- Clamps a motor rotor's hub and two bearing inner rings on a hollow shaft, with 1,900 N at about 6 N m.
- Datum: the hub's rear face, a flat ring from 20.22 to 22.6 mm diameter; distances run backward.
- Shaft thread M17 × 1, from 0.25 to 4.75 mm; behind it the shaft is 15.5 mm across.
- A fixed cover lies at 6.05 mm. With the cover off, a socket comes in from the rear through a 46.6 mm opening.
- The nut turns with the shaft at up to 300 rpm. A permanent magnet sits about 5 mm in front of the datum, so the nut must not draw its flux.
- Thread locker secures it.
- Vacuum, −50 to +70 °C.
- One per motor, ten motors a year.

Next to a rotor magnet the nut should be non-magnetic, so it is turned from stainless steel 316. Face and thread are cut in one chucking, which keeps the face square to the thread and the clamp even round the shaft.

The nut is 4 mm long, engages about 3.5 turns of the M17 × 1 thread, and leaves 2.05 mm to the cover. Six flats, 22 mm across, take a socket from the rear. The corners are turned down to 24.5 mm.

At the hub a nose 0.5 mm long steps down to 21.6 mm. This is less than the width across flats, so milling them leaves the pressing face a full ring. It meets the hub from 20.22 to 21.6 mm diameter: 1,900 N / 45 mm² = 42 MPa. Small chamfers at both ends of the bore help the thread start.

CAD program (build123d, mm):

```python
"""Locknut. Z = 0 is its rear face and Z runs forward: the nose meets the hub, the brief's datum, at Z = 4."""

from build123d import *

EDGE = 0.2
LEAD_IN = 0.3
NUT_D, NUT_L, NUT_FLATS, NUT_NOSE_D, NUT_NOSE = 24.5, 4, 22, 21.6, 0.5
NUT_THREAD_D = 17
LOCKNUT = [
    (NUT_THREAD_D, 0, EDGE), (NUT_D, 0, LEAD_IN), (NUT_D, NUT_L - NUT_NOSE, EDGE),
    (NUT_NOSE_D, NUT_L - NUT_NOSE), (NUT_NOSE_D, NUT_L), (NUT_THREAD_D, NUT_L, EDGE),
]


def half_section(corners):
    """The sketch that a turned piece is revolved from."""
    with BuildSketch(Plane.XZ) as section:
        Polygon(*[(d / 2, z) for d, z, *_ in corners], align=None)
        for d, z, *size in corners:
            if size:
                chamfer(section.vertices().sort_by_distance((d / 2, z, 0))[0], size[0])
    return section.sketch


with BuildPart() as nut:
    revolve(half_section(LOCKNUT), Axis.Z)
    with BuildSketch():
        RegularPolygon(NUT_FLATS / 2, 6, major_radius=False, rotation=30)
    extrude(amount=NUT_L, mode=Mode.INTERSECT)

result = nut.part
```
